In a small unmanned aircraft that lands on its belly, the 3.0 kg battery, 78 mm wide, stands on a flat floor, 124 mm wide here, above the curved belly shell, and this cross-piece must tie the two together near the battery's middle. Measured from the floor's underside on the centre line, the shell's inner face lies 15 mm down at the middle, 13 mm down at 42 mm out, 9 mm down at 59 mm out, and meets floor level 72 mm out. Two upright ribs, 3 mm thick, run fore and aft through the same space 15 mm either side of the centre line; they fill its full height and may be notched from above. Each has a half-round drain hole of 3 mm radius at the belly, 10 mm ahead of this part's middle plane. The part carries up to 90 N from the battery at 3 g, plus landing knocks, and rain that gets in must be able to run along the belly past it. Forty are needed a year.

The space is a shallow segment, so a flat plate standing across the belly fills it. I cut it by laser from 3 mm plywood: light, easily glued to floor and shell, and with no tool to pay for at forty a year.

It is about 143 wide at the top and 15 high, and follows the shell with room for a thin glue line. The load is small: even on the battery's width alone, 90 N over 78 × 3 is 0.38 MPa.

The two fore-and-aft ribs have to cross it. Each crossing is halved: a slot 3.3 wide comes up from the belly and stops 7 below the floor, and the rib is notched from above to match. The top edge stays whole under the floor, and the three pieces hold each other upright while the glue sets.

A half-round notch of 2.5 radius at the lowest point lets water through. What gathers outside the ribs reaches it by their drain holes.

The model, in build123d:

```python
"""Battery cradle, flat in XY: x runs across the belly from the centre line, y upward. The floor's underside is y = -44."""

import math
from bisect import bisect
from build123d import *

BOND = 0.18  # glue line to the inside of a shell
SEAM = 0.09  # half the glue line between two trimmed edges
DRAFT = 0.04  # lean of a shell's wall at its rim
HULL = [(48, 28.5, 28.5, 28.5, 0.55, 0.55), (100, 43, 50, 42.5, 0.58, 0.62), (200, 66, 83, 55, 0.65, 0.78), (300, 83, 103, 60.5, 0.71, 0.87),
        (400, 93, 110, 63, 0.73, 0.91), (500, 96, 108, 63, 0.74, 0.93), (600, 95, 102, 61.5, 0.74, 0.94), (700, 91, 96, 58, 0.73, 0.95),
        (820, 84, 88.5, 53, 0.71, 0.95), (950, 72, 81, 48.5, 0.68, 0.92), (1108, 57, 71.5, 44.5, 0.65, 0.84), (1300, 44, 57.5, 40, 0.62, 0.74),
        (1500, 34, 42, 35, 0.59, 0.66), (1700, 27, 30, 30, 0.57, 0.6), (1900, 21.5, 22, 24, 0.55, 0.56), (2050, 18.5, 18.5, 19.5, 0.55, 0.55),
        (2240, 15.5, 15.5, 15.5, 0.55, 0.55)]
POD_WALL = 1.4
LIMBER = 5
KEELSON_Y, HALVING = 15, -51  # the two ribs' distance from the centre line, and y of the joint with them
CRADLE = 300
PLY = 3
FLOOR = -44  # underside of the battery floor
SLOT_PLAY = 0.3
CUT = Mode.SUBTRACT


def faired(rows, at):
    """A table's values at a place, on fair curves through its rows."""
    def slope(k, i):
        a, b, c = rows[(m := min(max(k, 1), len(rows) - 2)) - 1:m + 2]
        p, q = (b[i] - a[i]) / (b[0] - a[0]), (c[i] - b[i]) / (c[0] - b[0])
        return p + (q - p) * (2 * rows[k][0] - a[0] - b[0]) / (c[0] - a[0])

    k = min(max(bisect([r[0] for r in rows], at) - 1, 0), len(rows) - 2)
    h = rows[k + 1][0] - rows[k][0]
    t = (at - rows[k][0]) / h
    return [(1 - t) ** 2 * ((1 + 2 * t) * rows[k][i] + t * h * slope(k, i)) + t * t * ((3 - 2 * t) * rows[k + 1][i] + (t - 1) * h * slope(k + 1, i))
            for i in range(1, len(rows[0]))]


def quarter(run, inset):
    """The parallel inside a cubic that rises from a rim (u, 0) to a crown (0, v)."""
    p = [Vector(q) for q in run]
    a, b = p[0] - Vector(inset, 0), p[3] - Vector(0, inset)
    way = p[3] + p[2] - p[1] - p[0]
    inward = Vector(-way.Y, way.X).normalized()
    f = 1 + inset * (1 + (inward.X + inward.Y) / 2) / (3 / 8 * (p[1] - p[0] + p[2] - p[3]).dot(inward))
    return [(q.X, q.Y) for q in (a, a + (p[1] - p[0]) * f, b + (p[2] - p[3]) * f, b)]


def back(runs):
    return [run[::-1] for run in runs[::-1]]


def outline(runs):
    """A closed wire of lines and Bezier curves; straight lines close the gaps between them."""
    edges = []
    for run, after in zip(runs, runs[1:] + runs[:1]):
        if len(run) > 1:
            edges.append(Edge.make_bezier(*run) if len(run) > 2 else Edge.make_line(*run))
        if math.dist(run[-1], after[0]) > 1e-6:
            edges.append(Edge.make_line(run[-1], after[0]))
    return Wire(edges)


def flat(runs, u, v):
    """The face inside a section, laid into XY by two of its coordinates."""
    face = Face(outline([[(p[u], p[v], 0) for p in run] for run in runs]))
    return face if face.normal_at().Z > 0 else -face


def plate(face, thick):
    """A piece of sheet about its middle plane."""
    with BuildPart() as part:
        extrude(face, amount=thick / 2, both=True)
    return part.part


def hull_section(s, side, inset):
    """The upper or lower half of the fuselage at a station, from left to right."""
    wide, top, belly, above, below = faired(HULL, s)
    high, full = (top - SEAM, above) if side > 0 else (belly - SEAM, below)
    curve = quarter([(wide, 0), (wide - DRAFT * full * high, full * high), (full * wide, high), (0, high)], inset)
    return [[(-s, u, side * (SEAM + v)) for u, v in curve], [(-s, -u, side * (SEAM + v)) for u, v in curve[::-1]]]


def hull_face(s, inset):
    return flat(hull_section(s, 1, inset) + back(hull_section(s, -1, inset)), 1, 2)


def hull_z(s, y, side, inset=0):
    """Height of the fuselage's surface above or below a point of its plan."""
    curve = Edge.make_bezier(*hull_section(s, side, inset)[0])
    return min((curve @ (k / 100) for k in range(101)), key=lambda p: abs(p.Y - abs(y))).Z


with BuildSketch() as face:
    add(hull_face(CRADLE - PLY / 2, POD_WALL + BOND - 0.04))
    with Locations((0, FLOOR)):
        Rectangle(300, 200, align=(Align.CENTER, Align.MIN), mode=CUT)
    with Locations((KEELSON_Y, HALVING), (-KEELSON_Y, HALVING)):
        Rectangle(PLY + SLOT_PLAY, 20, align=(Align.CENTER, Align.MAX), mode=CUT)
    with Locations((0, hull_z(CRADLE, 0, -1, POD_WALL + BOND))):
        Circle(LIMBER / 2, mode=CUT)

result = plate(face.sketch, PLY)
```
